This is the floating carrier for the wiping pad of a suction-held window robot, 50,000 a year. Heights are from the glass and positions from the robot's centre. The pad is 210 mm square and 5 mm thick, held by eight hook-and-loop strips of 36 x 12 mm, 2 mm thick when closed. Above is the chassis floor at 12 mm, with a sump 158.6 x 128.6 mm that hangs through the middle. Four 5.8 mm posts at (±62, ±83) end at 9.2 mm, take screws with 9 mm heads, and have springs of 8.6 mm round them. Each post stands in a pocket of the floor, 14.4 mm wide with its roof at 20.5 mm, which takes the spring and leaves room for the plate to rise round the post. Probe tubes of 13 mm stand at (±95, ±95). Stoppers at (95.5, -28) and (-95.5, 28) have 20 mm tabs pointing toward y 0, which fingers must reach with the pad off. A silicone lip with a 2 mm foot seals plate to floor round the sump, with a bay 93 mm wide out to y ±82. The plate moves 1.2 mm down and 1.5 mm up, and presses with up to 20 N.

A wide ring that must stay flat with little height calls for a ribbed tray. It is moulded in ABS, 2.6 mm thick, with a 1.7 mm rim that brings it to 4.5 mm. The opening is 160 x 130 mm, 0.7 mm clear of the sump, and the corners are cut away round the probe tubes.

Four cups slide on the posts with 6.5 mm holes, loose enough for the plate to tilt with the glass. The screw heads sink into them from below and stop the plate after 1.2 mm. Four pips reach 10.5 mm and meet the floor after 1.5 mm of rise.

The lip's foot presses into a groove 1.8 mm wide, 0.2 mm narrower than the foot. The groove follows the opening and the two bays.

Pockets 1.9 mm deep take the 2 mm strips, so the pad lies almost flat on the plate. Their roofs are raised by 1 mm to keep 1.7 mm of wall. Two slots 17 mm wide let a finger reach the stoppers' tabs.

The model, in build123d:

```python
"""Pad plate."""

import math
from build123d import *

DRAFT = 0.6
THIN_WALL = 1.7
LEAD_IN = 0.4
BODY = 215
FLOOR_Z = 12
PAD = 210
PAD_T = 5
PLATE_T = 2.6
PLATE_RIM_Z = 9.5
PLATE_TOP = PAD_T + PLATE_T
PAD_OPENING, PAD_RELIEF_R = (160, 130), 7.5
FLOAT_DOWN, FLOAT_UP = 1.2, 1.5
FLOAT_POSTS = [(sx * 62, sy * 83) for sx in (1, -1) for sy in (1, -1)]
FLOAT_STOPS = [(sx * 50, sy * 98) for sx in (1, -1) for sy in (1, -1)]
POST_D = 5.8
POST_END_Z = 9.2
CUP_D = 13.2
CUP_TOP = 12.2
GROOVE_W, GROOVE_Z, GROOVE_TOP, GROOVE_WALL, SEAL_BAY, SEAL_BAY_R, SEAL_NECK_R = 1.8, 6.6, 8.4, 1.4, (46.4, 82.4), 5, 10.5
FINGER_SLOT_X, FINGER_SLOT_W, FINGER_SLOT_LENGTH = 94.7, 17, 26
TAPE_SIZE = (36, 12)
TAPE_SINK = 1.9
TAPE_AT = 95.5
TAPES = [Rot(0, 0, turn) * Pos(s * along, TAPE_AT) for turn, along in ((0, 26), (180, 26), (90, 64), (270, 64)) for s in (1, -1)]
PROBE_AT = 95
CORNERS = [(1, 1), (-1, 1), (-1, -1), (1, -1)]
NECK_AT = (95.5, -28)


def lean(height, draft=DRAFT):
    return abs(height) * math.tan(math.radians(draft))


ADD = Mode.ADD
CUT = Mode.SUBTRACT
ASIDE = Mode.PRIVATE
ON_BASE = (Align.CENTER, Align.CENTER, Align.MIN)


def drafted(z0, z1, mode=ADD, draft=DRAFT, outline=None):
    """Extrudes the outline, or the last sketch if none is given, from z0 to z1, up or down, narrowing by the draft."""
    solid = extrude(outline, amount=abs(z1 - z0), taper=draft, mode=ASIDE)
    add((solid.mirror(Plane.XY) if z1 < z0 else solid).moved(Pos(0, 0, z0)).solids(), mode=mode)


def posts(points, d, z0, z1, mode=ADD, draft=DRAFT):
    """Round posts or holes, d across at z0, narrowing toward z1."""
    height = abs(z1 - z0)
    with Locations(*[Location((x, y, z0), (180 * (z1 < z0), 0, 0)) for x, y in points]):
        if draft:
            Cone(d / 2, d / 2 - lean(height, draft), height, align=ON_BASE, mode=mode)
        else:
            Cylinder(d / 2, height, align=ON_BASE, mode=mode)


def holes(points, d, mouth, end, draft=DRAFT):
    """Cored holes, d across at half their depth, with a lead-in at the mouth."""
    wide = d + lean(end - mouth, draft)
    posts(points, wide, mouth, end, CUT, draft)
    posts(points, wide + 2 * LEAD_IN, mouth, mouth + math.copysign(LEAD_IN, end - mouth), CUT, 45)


def seats(points, d, mouth, end):
    """Holes that grip or guide have no draft."""
    holes(points, d, mouth, end, 0)


def box_outline(x0, y0, x1, y1, radius=0):
    with BuildSketch() as outline:
        with Locations(((x0 + x1) / 2, (y0 + y1) / 2)):
            RectangleRounded(abs(x1 - x0), abs(y1 - y0), radius) if radius else Rectangle(abs(x1 - x0), abs(y1 - y0))
    return outline.sketch


def bar_outline(a, b, width):
    """A bar with round ends about the points a and b."""
    with BuildSketch() as outline:
        SlotCenterPoint(((a[0] + b[0]) / 2, (a[1] + b[1]) / 2), b, width)
    return outline.sketch


def ribs(lines, thickness, z0, z1, mode=ADD):
    drafted(z0, z1, mode, outline=[bar_outline(a, b, thickness).face() for a, b in lines])


def pad_outline(inset=0):
    """The square of the pad, with its corners left free for the probes."""
    with BuildSketch() as outline:
        Rectangle(PAD - 2 * inset, PAD - 2 * inset)
        for sx, sy in CORNERS:
            near = PROBE_AT - PAD_RELIEF_R - inset
            add(box_outline(sx * near, sy * near, sx * BODY, sy * BODY, PAD_RELIEF_R + inset), mode=CUT)
        fillet([v for v in outline.vertices() if max(abs(v.X), abs(v.Y)) > PAD / 2 - inset - 0.1], 3 - inset)
    return outline.sketch


def pad_opening(grow=0):
    x, y = (size / 2 + grow for size in PAD_OPENING)
    return box_outline(-x, -y, x, y, 6 + grow)


def seal_outline(grow):
    """The inner wall of the seal's groove: round the pad's opening, with a bay between the springs at each end. The suction within it bears on the tracks, not on the pad."""
    x, y = (size + grow for size in SEAL_BAY)
    with BuildSketch() as outline:
        add([pad_opening(GROOVE_WALL + grow), box_outline(-x, -y, x, y, SEAL_BAY_R + grow)])
        fillet([v for v in outline.vertices() if abs(abs(v.X) - x) < 0.01 and abs(abs(v.Y) - PAD_OPENING[1] / 2 - GROOVE_WALL - grow) < 0.01], SEAL_NECK_R - grow)
    return outline.sketch


def seal_band(inner, outer):
    with BuildSketch() as outline:
        add(seal_outline(outer))
        add(seal_outline(inner), mode=CUT)
    return outline.sketch


with BuildPart() as plate:
    drafted(PAD_T, PLATE_RIM_Z, draft=1, outline=pad_outline())
    drafted(PLATE_TOP, PLATE_RIM_Z, CUT, 0, pad_outline(THIN_WALL))
    # groove that grips the seal's foot
    drafted(PLATE_TOP, GROOVE_TOP, draft=0, outline=seal_band(-GROOVE_WALL - 0.2, GROOVE_W + GROOVE_WALL))
    drafted(GROOVE_Z, GROOVE_TOP, CUT, 0, seal_band(0, GROOVE_W))
    drafted(PAD_T, GROOVE_TOP, CUT, 1, pad_opening())
    # roofs of the pockets that sink the hook and loop tapes
    with BuildSketch(Plane.XY.offset(PLATE_TOP)):
        with Locations(*TAPES):
            RectangleRounded(TAPE_SIZE[0] + 2 * THIN_WALL + 0.8, TAPE_SIZE[1] + 2 * THIN_WALL + 0.8, 2.4)
    extrude(amount=TAPE_SINK + THIN_WALL - PLATE_T)
    # stiffening ribs, and the pips that stop the plate against the chassis
    ribs([((-x, s * y), (x, s * y)) for s in (1, -1) for x, y in ((40, 74), (50, 98))], 1.4, PLATE_TOP, PLATE_RIM_Z)
    posts(FLOAT_STOPS, 3.2, PLATE_TOP, FLOOR_Z - FLOAT_UP)
    # cups that slide on the chassis' posts, and sink the screws' heads
    posts(FLOAT_POSTS, CUP_D, PLATE_TOP, CUP_TOP)
    posts(FLOAT_POSTS, CUP_D - 3, PAD_T, POST_END_Z + FLOAT_DOWN, CUT)
    seats(FLOAT_POSTS, POST_D + 0.7, CUP_TOP, PAD_T)
    # with the pad off, a finger lifts each fill cap's tab out of a slot
    ribs([[(s * FINGER_SLOT_X, s * (NECK_AT[1] + y)) for y in (0, FINGER_SLOT_LENGTH)] for s in (1, -1)], FINGER_SLOT_W, PLATE_TOP, PAD_T, CUT)
    with BuildSketch(Plane.XY.offset(PAD_T)):
        with Locations(*TAPES):
            RectangleRounded(TAPE_SIZE[0] + 0.8, TAPE_SIZE[1] + 0.8, 2.4)
    extrude(amount=TAPE_SINK, mode=CUT)

result = plate.part
```
